Design the upper end wall of a power supply's sheet case; 150 a year. An 80 mm fan at the lower end blows air up past the boards, through a 72 mm hole with a 36 mm hub in it, and this wall has to let it out again. Inside is 560 V, so fingers must stay out (IP20).

Take x from the case's middle, y 0 at the outside of this wall with the case below it, and z from the back of the case. The side walls' inner faces are at x ±102.5 and the back sheet ends at z 1.5. The removable front plate has its back at z 90.5 and is held here by two M3 thumb screws at x ±97, y -8.5. The power board's face is at z 18 and its capacitors reach z 58; a second board lies at z 68 over the right half.

The wall closes the case, holds the front and lets the air out. I cut it from 1.5 mm galvanised sheet and fold it on three sides.

Two side flanges, 14 mm deep, fit between the case's walls at 205 mm over all and are spot welded to them. The third flange turns in under the front plate and is tapped M3 for the thumb screws. It widens to 204 mm behind the bend, so the holes at ±97 have 3.5 mm of metal beside them.

The air leaves through 23 slots of 4 × 36 mm at 8 mm pitch. Together they open 3230 mm², a little more than the fan's ring of 3050 mm², so this end doesn't throttle it. A finger can't pass a 4 mm slot. They lie from z 40 to 76, level with the upper part of the capacitors and the space between the boards.

CAD program (CadQuery, mm):

```python
"""Supply top."""

import cadquery as cq

CASE_SHEET = 1.5
MODULE_D = 92
SUPPLY_W = 208
END_FLANGE, THUMB_INSET = 14, (7, 8.5)
END_VENT = (4, 36)

FRONT_SHEET = (MODULE_D - CASE_SHEET, MODULE_D)


def module_end(w):
    """The end wall of a case, its outside on y = 0: side flanges to weld, and a front flange for the thumb screws."""
    t = CASE_SHEET
    inner, front = w - 2 * t, FRONT_SHEET[0]

    # end wall and side flanges
    sides = (
        cq.Workplane("XY", origin=(0, 0, 2 * t))
        .polyline([
            (-inner / 2, -END_FLANGE),
            (-inner / 2, 0),
            (inner / 2, 0),
            (inner / 2, -END_FLANGE),
            (inner / 2 - t, -END_FLANGE),
            (inner / 2 - t, -t),
            (-inner / 2 + t, -t),
            (-inner / 2 + t, -END_FLANGE),
        ])
        .close()
        .extrude(front - 4 * t)
        .edges("|Z and >>Y[-2]").fillet(t)
        .edges("|Z and >Y").fillet(2 * t)
    )

    # end wall and front flange
    bend_w = inner - 4 * t
    fold = (
        cq.Workplane("YZ", origin=(-bend_w / 2, 0, 0))
        .polyline([
            (0, 2 * t),
            (0, front),
            (-END_FLANGE, front),
            (-END_FLANGE, front - t),
            (-t, front - t),
            (-t, 2 * t),
        ])
        .close()
        .extrude(bend_w)
        .edges(cq.selectors.NearestToPointSelector((0, -t, front - t))).fillet(t)
        .edges("|X and >Y and >Z").fillet(2 * t)
    )

    flange = cq.Workplane("XY", origin=(0, 0, front - t))
    lip_d = END_FLANGE - 2.5 * t
    lip = flange.center(0, -END_FLANGE + lip_d / 2).rect(inner - 1, lip_d).extrude(t)

    thumb_x = w / 2 - THUMB_INSET[0]
    thumb_holes = (
        cq.Workplane("XY", origin=(0, 0, front - t))
        .pushPoints([(-thumb_x, -THUMB_INSET[1]), (thumb_x, -THUMB_INSET[1])])
        .circle(3 / 2)
        .extrude(t)
    )
    return sides.union(fold).union(lip).cut(thumb_holes)


vents = (
    cq.Workplane("XZ", origin=(0, 0, 58))
    .rarray(2 * END_VENT[0], 1, 23, 1)
    .slot2D(END_VENT[1], END_VENT[0], 90)
    .extrude(CASE_SHEET)
)

result = module_end(SUPPLY_W).cut(vents)
```
